- Turns a welding robot's tool flange, with the torch's cable running through its middle.
- Datum: the wrist's bend axis, z = 0, z forward along the gear's axis.
- Pinion: 15 teeth, module 1, 20°, profile shift +0.3, 45 mm from the axis, z = 66 to 78. Ratio 5 to 1; little backlash.
- Crossed roller bearing: 60 mm bore, z = 85 to 98.
- Tool flange: presses on the bearing's front face, centred on a 60 mm spigot, with the floor of its recess at z = 100; eight M3 screws on a 53.5 mm circle, from the front.
- Shaft seal: 52 mm, z = 56 to 62.
- Plastic cable sleeve: 48 mm outside, 44 mm bore, rear end at z = 55.
- Housing: 82 mm bore from z = 62 forward, 54 mm behind that.
- Torque 15 N m rated, 30 N m peak; 124 rpm. Greased.
- 1,000 a year.

The ratio asks for 75 teeth. A shift of −0.3 balances the pinion's and keeps the 45 mm centres. The teeth are 10 mm wide and 76.4 mm across the tips, inside the 82 mm room. At peak they carry 30 / 0.0375 = 800 N.

A thin ring would warp if it were hardened after cutting. So it is turned from 42CrMo4 tube already quenched and tempered to 32 to 36 HRC. The seats are ground, and the teeth are hobbed last, located on the bearing's seat, which keeps run-out and so backlash small.

A 68 mm shoulder backs the bearing at z = 85. The gear ends at z = 99.8, just short of the flange's floor, so the screws clamp the bearing's ring. The wall there is 6 mm, enough for M3 threads.

At the rear, a 52 mm track runs in the seal. A lip with a 45 mm bore holds the sleeve and stays clear of the cable.

CAD program (build123d, mm):

```python
"""Hollow gear."""

import math
from dataclasses import dataclass
from build123d import *

X, Y, Z = Vector(1, 0, 0), Vector(0, 1, 0), Vector(0, 0, 1)
AXES = {"X": X, "Y": Y, "Z": Z}


def across(axis, level):
    """The plane square to that axis; it is drawn on in (y, z), (x, z) or (x, y)."""
    return {"X": Plane.YZ.offset(level), "Y": Plane.XZ.offset(-level), "Z": Plane.XY.offset(level)}[axis]


def rounded(*corners):
    """A polygon of corners (u, v) or (u, v, radius)."""
    points, turns = [Vector(*c[:2]) for c in corners], []
    for k, (p, c) in enumerate(zip(points, corners)):
        back, on = (points[k - 1] - p).normalized(), (points[(k + 1) % len(points)] - p).normalized()
        half = math.radians(back.get_angle(on)) / 2
        turns.append([p + back * c[2] / math.tan(half), p + (back + on).normalized() * c[2] * (1 / math.sin(half) - 1), p + on * c[2] / math.tan(half)] if len(c) > 2 else [p])
    edges = []
    for turn, following in zip(turns, turns[1:] + turns[:1]):
        edges += [Edge.make_three_point_arc(*turn)] if len(turn) > 1 else []
        edges.append(Edge.make_line(turn[-1], following[0]))
    face = Face(Wire(edges))
    return face if face.normal_at().Z > 0 else -face


def prism(outline, axis, start, end):
    return Solid.extrude(across(axis, start) * outline, AXES[axis] * (end - start))


def half_section(*corners):
    """The outline (radius, z) of a round piece, to be revolved about Z."""
    return Plane.XZ * rounded(*corners)


def lift(z):
    return Pos(0, 0, z)


CENTRE = [(0, 0)]


def polar(r, degrees):
    return r * math.cos(math.radians(degrees)), r * math.sin(math.radians(degrees))


def ring(pcd, count, first=0):
    return [polar(pcd / 2, first + k * 360 / count) for k in range(count)]


PITCH = {3: 0.5, 4: 0.7, 5: 0.8, 6: 1, 8: 1.25, 10: 1.5, 14: 2}  # ISO 261, coarse


@dataclass
class Holes:
    """Like holes that go down from a face. Tapped: d and depth are the thread's."""
    name: str
    face: Location
    spots: list
    d: float
    depth: float
    tapped: bool = False
    through: bool = True
    reamed: bool = False
    fine: float = 0  # pitch, if it isn't the coarse one
    sink: float = 0  # diameter of a counterbore that ends on the face
    over: float = 0  # height of the metal that the counterbore passes
    passage: float = 0  # the tap drill goes on to this depth

    @property
    def pitch(self):
        return self.fine or PITCH[self.d]

    @property
    def drill(self):
        return round(self.d - self.pitch + 0.01, 1) if self.tapped else self.d

    @property
    def drill_depth(self):
        return self.passage or self.depth + (3 * self.pitch if self.tapped and not self.through else 0)

    def places(self, z=0):
        return [self.face * Pos(u, v, z) for u, v in self.spots]

    def cutters(self):
        r, core = self.d / 2, self.drill / 2
        mouth = [(0, self.over + 0.5), (self.sink / 2, self.over + 0.5), (self.sink / 2, 0), (r, 0)] if self.sink else [(0, self.over + 0.5), (r, self.over + 0.5)]
        pilot = [(core, -self.depth), (core, -self.drill_depth)] if self.drill_depth > self.depth else []
        end = [(r, -self.depth - 0.5), (0, -self.depth - 0.5)] if self.through else [(r, -self.depth), *pilot, (0, -self.drill_depth - 0.6 * core)]
        hole = Solid.revolve(half_section(*mouth, *end), 360, Axis.Z)
        return [place * hole for place in self.places()]


def tapped(name, face, spots, d, depth, through=False, **more):
    return Holes(name, face, spots, d, depth, True, through, **more)


def machine(*features):
    """Cuts the features out of the part that is being built."""
    if features:
        add([cutter for feature in features for cutter in feature.cutters()], mode=Mode.SUBTRACT, clean=False)


def flank(teeth, shift, r, backlash):
    """Half the angle of an involute tooth of module 1 and 20 degrees at radius r, in degrees."""
    pressure = math.radians(20)
    at_r = math.acos(min(teeth / 2 * math.cos(pressure) / r, 1))
    return math.degrees((math.pi / 2 + 2 * shift * math.tan(pressure) - backlash) / teeth + math.tan(pressure) - pressure - math.tan(at_r) + at_r)


def pierced(outline, *holes, windows=()):
    """A flat blank; holes are (diameter, spots)."""
    with BuildSketch() as blank:
        add(outline)
        for window in windows:
            add(window, mode=Mode.SUBTRACT)
        for d, spots in holes:
            with Locations(spots):
                Circle(d / 2, mode=Mode.SUBTRACT)
    return blank.face()


GEAR_TEETH = 75
SHIFT = 0.3
BACKLASH = 0.02
GEAR_X = (67, 77)
ROLLER_X = 85


def spur_outline(teeth, shift):
    """Module 1, with a tooth on +x."""
    root, tip = teeth / 2 + shift - 1.25, teeth / 2 + shift + 1
    radii, edges = [root + (tip - root) * k / 5 for k in range(6)], []
    for a in (k * 360 / teeth for k in range(teeth)):
        up, down = ([polar(r, a + side * flank(teeth, shift, r, BACKLASH)) for r in radii] for side in (-1, 1))
        following = polar(root, a + 360 / teeth - flank(teeth, shift, root, BACKLASH))
        edges += [Edge.make_spline([Vector(p) for p in up]), Edge.make_line(up[-1], down[-1]), Edge.make_spline([Vector(p) for p in down[::-1]]), Edge.make_line(down[0], following)]
    return Face(Wire(edges))


GEAR_TIP = GEAR_TEETH / 2 - SHIFT + 1
J6_BORE = 44
J6_SLEEVE_D = 48
FLANGE_SPOTS = ring(53.5, 8, 22.5)
GEAR_OUTSIDE = ((25.2, 52), (26, 54), (26, GEAR_X[0]), (GEAR_TIP, GEAR_X[0]), (GEAR_TIP, GEAR_X[1]), (34, GEAR_X[1]), (34, ROLLER_X), (29.99, ROLLER_X), (29.99, 99.3), (29.5, 99.8))
GEAR_INSIDE = ((J6_BORE / 2 + 1.3, 52), (J6_BORE / 2 + 0.5, 52.8), (J6_BORE / 2 + 0.5, 55), (J6_SLEEVE_D / 2, 55), (J6_SLEEVE_D / 2, 99.8))
GEAR_HOLES = tapped("flange screws", lift(99.8), FLANGE_SPOTS, 3, 7)

with BuildPart() as gear:
    revolve(half_section(*[(min(r, 34), z) for r, z in GEAR_OUTSIDE[:4] + GEAR_OUTSIDE[6:]], *GEAR_INSIDE[::-1]), Axis.Z)
    add(prism(pierced(spur_outline(GEAR_TEETH, -SHIFT), (60, CENTRE)), "Z", *GEAR_X))
    machine(GEAR_HOLES)

result = gear.part
```
